A slewing arm leans on its painted steel column, 220 mm across, through two of these rollers, set 23 degrees to either side of the arm's line and turning slowly as a worker swings the arm by hand. At rated load each is pressed on with 6.4 kN while the arm is straight; with its elbow bent some 45 degrees, nearly the whole thrust, about 11 kN, falls on one roller. The roller's upright axis stands 145 mm from the column's axis, with about 2 mm of adjustment, and it turns on two 6204 ball bearings (47 x 20 x 14 mm) on a fixed 20 mm sleeve that has 58 mm free between its collar and the plate below, washers included. The store is full of cement dust, the column has no separate track, and 600 rollers are needed a year.

The axis distance leaves 145 - 110 = 35 mm, so the roller is 70 mm across.

A steel roller would press on the paint with some 310 MPa, and 410 MPa with the elbow bent, and cut through it. Cast nylon flattens and spreads the load. With a stiffness of about 1.5 GPa the peak is near 38 MPa while the arm is straight and 50 MPa with the elbow bent, about the most that nylon bears, so this is a wear part.

The sleeve's 58 mm would hold a roller of 56 mm, with 53 mm of tread. At 6.4 kN that keeps to 50 MPa, but with the elbow bent the peak would reach 50 x √(11 / 6.4) = 66 MPa, a third too much. So the tread is 53 x 11 / 6.4 = 91 mm and the roller 94 mm long.

With its washer it needs 96 mm free, 38 mm more than the sleeve has. The sleeve's designer is asked for these 38 mm, and with them for a bolt 40 mm longer and a spacer of 94 - 2 x 14 = 66 mm between the bearings' inner rings. The arm's designer is asked to bring the plate below, and the upright that carries it, 38 mm further down. Until both have made these changes the roller doesn't fit, so none is turned before then.

To keep the pressure down, the roller fills the lengthened sleeve: 94 mm long, with 2 mm left for a washer. Only 1.5 mm is chamfered off each edge, which leaves 91 mm of tread.

A bearing sits in each end, with at most 5.5 kN on each, under its static rating of 6.55 kN, against a shoulder 2.5 mm high. The seats are 0.1 mm tight, since nylon gives more than steel.

It is turned from rod in two steps. Solid rod this thick would need years to take up its moisture, so the blank is first rough-turned and bored, then soaked in hot water until it has gained some 2.5% in weight, and left to even out. Only then is it finished, so the seats don't swell later. At 600 a year a mould isn't worthwhile.

The part in build123d (millimetres):

```python
"""Roller."""

from build123d import *

lead = 0.5  # lead-in chamfer
roller_d, roller_h, roller_bore = 70, 94, 42  # long enough for the whole thrust on one roller
roller_bearing = (47, 20, 14)  # 6204
nylon_press = 0.1  # the bored blank is conditioned before the seats are finished, so that it has already swollen


def half_section(*points):
    """An outline of (radius, height) points, to be revolved about Z."""
    with BuildSketch(Plane.XZ) as section:
        with BuildLine():
            Polyline(*points, close=True)
        make_face()
    return section.sketch


r, seat, bore, half = roller_d / 2, (roller_bearing[0] - nylon_press) / 2, roller_bore / 2, roller_h / 2
end = [(bore, half - roller_bearing[2]), (seat, half - roller_bearing[2]), (seat, half - lead), (seat + lead, half), (r - 1.5, half), (r, half - 1.5)]
with BuildPart() as roller:
    revolve(half_section(*end, *[(x, -z) for x, z in reversed(end)]), Axis.Z)

result = roller.part
```
